- Front housing of a drone's camera head; it hangs on the tilt motor.
- Datum: the head's centre; lenses look along -y, x is sideways, z up. The tilt axis runs along x at y = -8, z = 0.
- Zoom barrel: 40 mm across at x = 22, z = 0, ending at y = -69. Thermal barrel: 30 mm at x = -28, z = -9, ending at y = -75. Windows of 40 × 2 and 30 × 2 mm cover them.
- The tilt motor's face is at x = 55: M3 threads on an 11 mm radius, cable through its 8 mm centre.
- A fixed 4 mm pin, parallel to the tilt axis and 25.5 mm behind it (+y) with the head level, reaches in to x = 52. It must stop the head just past 30° up and 110° down.
- A counterweight with a 27.8 mm spigot, centred on the tilt axis, plugs the wall at x = -51.
- The rear cover, with both cameras, meets it at y = 16; screws at (x, z) = (±38, 25), (-4, -27), (38, -25).
- IP54, -20 to 55 °C; 120 a year.

Two barrels, a motor seat, stops and screw bosses meet in one thin shell that has to be light on the tilt axis. Powder printing in PA12 makes it in one piece with 2 mm walls, and lacquer seals the pores.

The barrels are 50 and 40 mm across, which leaves 3 mm around each lens. Recesses 2 mm deep in their fronts take the windows, which are bonded.

The motor's seat is a pad 31 mm across and 6 mm thick. Its four M3 screws go in from inside the shell, so the opposite wall has a 28 mm opening for the driver. The counterweight closes it afterwards.

Two 6 mm lugs beside the motor meet the fixed pin about 4° past each end of the range, so the leads cannot wind up.

Four 7 mm bosses take the cover's tapping screws in 2.3 mm pilots, 10 mm deep. A 3 mm rib ties each boss to the wall.

The model, in build123d:

```python
"""Camera shell."""

import math
from functools import cache
from build123d import *

CLEAR = {3: 3.4, 4: 4.5, 5: 5.5}
TAPPING_PILOT = 2.3
DRIVE_BORE = 8
ROTOR_SCREW_R = 11
ROTOR_SEAT = 6
STOP_PIN, STOP_R, STOP_LUG, STOP_SPARE = (4, 32), 25.5, 6, 4  # a pin at each gimbal motor meets its lugs so many degrees past the range
TILT_RANGE = (-30, 110)
TILT_X = 55
TILT_AHEAD = 8
CAMERA_X, CAMERA_FRONT, CAMERA_REAR, CAMERA_HALF, CAMERA_RADII, CAMERA_EDGE = 51, -37, 46, 35, (16, 30), 10
CAMERA_WALL = 2
CAMERA_SPLIT = 16
CAMERA_BACK = 36
CAMERA_CAP_D = 28
BARRELS = [(22, 0, 50, -74), (-28, -9, 40, -80)]  # zoom and thermal: x, z, diameter, front
CAMERA_SCREWS = [(-38, 25), (38, 25), (-4, -27), (38, -25)]
MIN, MAX = Align.MIN, Align.MAX
UP, DOWN = (Align.CENTER, Align.CENTER, MIN), (Align.CENTER, Align.CENTER, MAX)
CUT = Mode.SUBTRACT


def polar(r, angle):
    return r * math.cos(math.radians(angle)), r * math.sin(math.radians(angle))


def diagonal(r):
    return [polar(r, 45 + 90 * k) for k in range(4)]


def lug_angles(limits):
    """Where the two lugs stand that a stop pin meets just outside a range."""
    beyond = STOP_SPARE + 2 * math.degrees(math.asin((STOP_PIN[0] + STOP_LUG) / 4 / STOP_R))
    return limits[0] - beyond, limits[1] + beyond


def camera_body(inset):
    """The camera head with its two barrels; it tilts about x and looks along -y."""
    with BuildPart() as part:
        with BuildSketch(Plane.YZ) as side:
            with Locations(((CAMERA_FRONT + CAMERA_REAR) / 2, 0)):
                Rectangle(CAMERA_REAR - CAMERA_FRONT - 2 * inset, 2 * (CAMERA_HALF - inset))
            fillet(side.vertices().group_by(Axis.X)[0], CAMERA_RADII[0] - inset)
            fillet(side.vertices().group_by(Axis.X)[-1], CAMERA_RADII[1] - inset)
        extrude(amount=CAMERA_X - inset, both=True)
        fillet(part.edges().filter_by(lambda e: abs(e.center().X) > 1), CAMERA_EDGE - inset)
        split(bisect_by=Plane.XZ.offset(inset - CAMERA_BACK))
        for x, z, d, front in BARRELS:
            with Locations(Location((x, 0, z), (90, 0, 0))):
                Cylinder(d / 2 - inset, -front - 4, align=UP)
                with Locations((0, 0, -front - 4)):
                    Cone(d / 2 - inset, d / 2 - 3 if not inset else d / 2 - 5, 4 if not inset else 1, align=UP)
    return part.part


@cache
def camera_skin():
    skin, room = camera_body(0), camera_body(CAMERA_WALL)
    with BuildPart() as part:
        add(skin)
        add(room, mode=CUT)
    return part.part


SPLIT = Plane((0, CAMERA_SPLIT, 0), (1, 0, 0), (0, -1, 0))

skin = camera_skin()
with BuildPart() as part:
    add(skin)
    split(bisect_by=SPLIT)
    with Locations(SPLIT), Locations(CAMERA_SCREWS):
        Cylinder(3.5, 12, align=UP)
        Cylinder(TAPPING_PILOT / 2, 10, align=UP, mode=CUT)
    for x, z in CAMERA_SCREWS:  # a rib ties each boss to the wall
        with Locations((x, CAMERA_SPLIT - 6, math.copysign(abs(z) + 2.5, z))):
            Box(3, 12, CAMERA_HALF - abs(z) - 3.5, align=UP if z > 0 else DOWN)
    with Locations(Plane.YZ.offset(TILT_X)), Locations((-TILT_AHEAD, 0)):
        Cylinder(ROTOR_SCREW_R + 4.5, ROTOR_SEAT, align=DOWN)
        Cylinder(DRIVE_BORE / 2, ROTOR_SEAT + 1, align=DOWN, mode=CUT)
        with Locations(diagonal(ROTOR_SCREW_R)):
            Cylinder(CLEAR[3] / 2, ROTOR_SEAT + 1, align=DOWN, mode=CUT)
        with Locations([polar(STOP_R, -angle) for angle in lug_angles(TILT_RANGE)]):
            Cylinder(STOP_LUG / 2, TILT_X - CAMERA_X + 1, align=DOWN)
    with Locations(Plane.YZ.offset(-CAMERA_X)), Locations((-TILT_AHEAD, 0)):
        Cylinder(CAMERA_CAP_D / 2, 3 * CAMERA_WALL, mode=CUT)  # way for the driver
    for x, z, d, front in BARRELS:
        with Locations(Location((x, front, z), (90, 0, 0))):
            Cylinder(d / 2 - 6.5, 6, align=DOWN, mode=CUT)
            Cylinder(d / 2 - 5 + 0.1, 2, align=DOWN, mode=CUT)

result = part.part
```
